- Clamps a sample capillary in the outlet of a fraction collector, by finger force.
- Capillary: 1/16 inch (1.59 mm) outside; it passes right through.
- Holder, in polypropylene; heights from its top face: M5 x 0.8 thread down to -12.3, in a 4.2 mm hole. Below it a 60 degree conical seat, 3 mm across at its mouth, with its apex at -16.5.
- A control knob turns nearby; its edge comes within 6.2 mm of the axis.
- The outlet is open, so there is hardly any pressure. The capillary must not slip when it is tugged lightly.
- Buffers and common solvents, 4 to 40 °C.
- One per collector, 1,500 collectors a year.

With no pressure to hold, a soft cone that closes on the capillary is enough, and nut and ferrule can be one piece. Polypropylene yields easily and stands the liquids.

The 60 degree nose matches the seat. It tapers to 2.1 mm round a 1.65 mm bore, so the lip is only about 0.2 mm thick and closes on the tubing as the nut is tightened. Behind it a 4 mm neck passes through the 4.2 mm hole to the M5 thread.

The head stays 0.5 mm above the holder when the cone meets its seat, so tightening always acts on the cone. The head is 6.5 mm across, which leaves a little under 3 mm to the knob. It is 5 mm high, so its top stays 0.5 mm below that of the knob's 6 mm skirt, clear of fingers that turn the knob. A relief under the head lets the thread run out.

A smooth head would be too slippery for finger force. Closing the nose by 0.06 mm onto the capillary takes roughly 60 N along the axis, or 80 N mm with a friction of 0.3 at thread and cone; a 20 N pinch at the same friction gives 0.3 x 20 x 6.5 = 39 N mm, about half. So the head has a straight knurl, cut at 0.8 mm pitch and 6.5 mm over the tips, and the fingers' hold doesn't rest on friction alone. At a 20 N pinch the knurl must hold 80 / (20 x 6.5) = 0.62 of the pinch, twice what a smooth head does. Its grooves are 0.3 mm deep, with flanks at 45 degrees. Skin that bears on a flank holds (1 + 0.3) / (1 - 0.3) = 1.86 of its share of the pinch, so with a quarter of the pinch on the flanks the knurl holds 0.25 x 1.86 + 0.75 x 0.3 = 0.69. The head's height leaves 4 mm of straight side for the fingertips; a head 2.5 mm high would leave only 1.5 mm between its chamfers.

In the arm, only its O-ring keeps the holder from turning. If it turns with the nut, it is pulled out and held in the other hand: its smooth 8 mm side then needs a pinch of 80 / (0.3 x 8) = 33 N, which fingers can give along its 17.5 mm.

Whether the knurl holds as reckoned, and whether the capillary then stands a light tug, must be tried on a first nut before the rest are turned.

The bore is just over 20 mm long, which would mean a thin, easily bent core pin in a mould. At 1,500 a year, turning from rod avoids both pin and mould.

CAD program (CadQuery, mm):

```python
"""Tubing nut."""

import math
import cadquery as cq

EDGE = 0.5  # lead-in on turned corners
NUT_D, NUT_H = 6.5, 5
KNURL_PITCH, KNURL_DEPTH = 0.8, 0.3  # straight knurl with 90 degree grooves, cut, for the fingers
TUBING_BORE = 1.65
NUT_THREAD, NUT_THREAD_L, NUT_RELIEF_D, NUT_RELIEF_W, NUT_NOSE_D, NUT_TIP_D, NUT_GAP = 5, 11.5, 3.9, 1.3, 4, 2.1, 0.5
SEAT_ANGLE = 60
SEAT_APEX = -16.5


def slope(degrees):
    return math.tan(math.radians(degrees))


NUT_OUTLINE = [
    *[(d / 2, SEAT_APEX + d / 2 / slope(SEAT_ANGLE / 2)) for d in (NUT_TIP_D, NUT_NOSE_D)],
    (NUT_THREAD / 2 - EDGE, NUT_GAP - NUT_THREAD_L),
    (NUT_THREAD / 2, NUT_GAP - NUT_THREAD_L + EDGE),
    (NUT_THREAD / 2, NUT_GAP - NUT_RELIEF_W),
    (NUT_RELIEF_D / 2, NUT_GAP - NUT_RELIEF_W),
    (NUT_RELIEF_D / 2, NUT_GAP),
    (NUT_D / 2 - EDGE, NUT_GAP),
    (NUT_D / 2, NUT_GAP + EDGE),
    (NUT_D / 2, NUT_GAP + NUT_H - EDGE),
    (NUT_D / 2 - EDGE, NUT_GAP + NUT_H),
]
NUT_TIP_Z = NUT_OUTLINE[0][1]

nut = (
    cq.Workplane("XZ")
    .polyline([(TUBING_BORE / 2, NUT_TIP_Z), *NUT_OUTLINE, (TUBING_BORE / 2, NUT_GAP + NUT_H)])
    .close()
    .revolve(360, (0, 0, 0), (0, 1, 0))
)

# Knurl, whose grooves run out on the head's chamfers
knurl = (
    cq.Workplane("XY")
    .workplane(offset=NUT_GAP)
    .polarArray(NUT_D / 2, 0, 360, round(math.pi * NUT_D / KNURL_PITCH))
    .polygon(4, 2 * KNURL_DEPTH)
    .extrude(NUT_H)
)

result = nut.cut(knurl)
```
